The video board is the lowest board of an indoor quadcopter and would meet the floor's dust and knocks first. It needs a guard underneath. Datum: centre of the board's underside, axes along its edges, z up; mm.

- Board: 30 square, with M2 screws on a 25.5 square.
- Silicone grommets of 4.5 diameter stand between board and guard at each screw, and need a seat at z -3.
- Thin M2 nuts tighten from below against a face at z -5.
- Parts on the board hang down to z -2.8.
- The board gives off about 4 W and is cooled by the propellers' air.
- Propeller tips pass 17.5 from the centre, opposite the middle of each edge.
- The floor is at z -11 when the craft stands.
- 500 a year; it must not conduct.

Nuts and grommets leave 2 mm of height at the screws, and the board's parts come down to within 0.2 mm of the grommets' seats. So the cover is a thin panel with raised corners.

I have it sintered in PA12, which insulates and needs no mould. It is 30.5 mm square, 2.25 mm clear of the propeller tips in plan. Four bosses of 4.8 mm diameter rise the full 2 mm and seat the grommets. Between them the top lies 0.3 mm lower, which leaves 0.5 mm under the board's parts.

The panel is 1.1 mm thick. A rim and crossed ribs, 1.6 mm wide and 0.6 mm deep, stiffen it from below, where there is room. Four windows of 8.8 mm square open about a third of its area to the cooling air; the bars between them still ward off larger objects, though not dust. The screw holes are 2.4 mm, to allow for the printing.

The model, in build123d:

```python
"""Stack cover. Guards the video board from below. Sintered in PA12.

z = 0 is the cover's underside, 5 below the underside of the board. COVER_Z and COVER_BOSS_Z are heights above the floor.
"""

from build123d import *

STACK_PITCH = 25.5  # standard whoop board pattern, M2
M2_PRINTED = 2.4
COVER_Z, COVER_SIDE, COVER_T, COVER_RIB_H, COVER_RIB_W, COVER_BOSS_Z, COVER_BOSS_D = 6, 30.5, 1.1, 0.6, 1.6, 8, 4.8
COVER_WINDOW, COVER_WINDOW_AT, COVER_WINDOW_R, COVER_NOOK_R = 8.8, 6.7, 1.5, 1
COVER_R = (COVER_SIDE - STACK_PITCH) / 2
STACK_HOLES = [(sx * STACK_PITCH / 2, sy * STACK_PITCH / 2) for sx in (-1, 1) for sy in (-1, 1)]

bay = (COVER_SIDE - 3 * COVER_RIB_W) / 2
with BuildPart() as cover:
    with BuildSketch():
        RectangleRounded(COVER_SIDE, COVER_SIDE, COVER_R)
    extrude(amount=COVER_RIB_H + COVER_T)
    with BuildSketch():  # four bays leave a rim and crossed ribs
        with GridLocations(bay + COVER_RIB_W, bay + COVER_RIB_W, 2, 2):
            RectangleRounded(bay, bay, COVER_NOOK_R)
    extrude(amount=COVER_RIB_H, mode=Mode.SUBTRACT)
    with Locations(*STACK_HOLES):
        Cylinder(COVER_BOSS_D / 2, COVER_BOSS_Z - COVER_Z, align=(Align.CENTER, Align.CENTER, Align.MIN))
        Hole(M2_PRINTED / 2)
    with BuildSketch():
        with GridLocations(2 * COVER_WINDOW_AT, 2 * COVER_WINDOW_AT, 2, 2):
            RectangleRounded(COVER_WINDOW, COVER_WINDOW, COVER_WINDOW_R)
    extrude(amount=COVER_RIB_H + COVER_T, mode=Mode.SUBTRACT)

result = cover.part
```
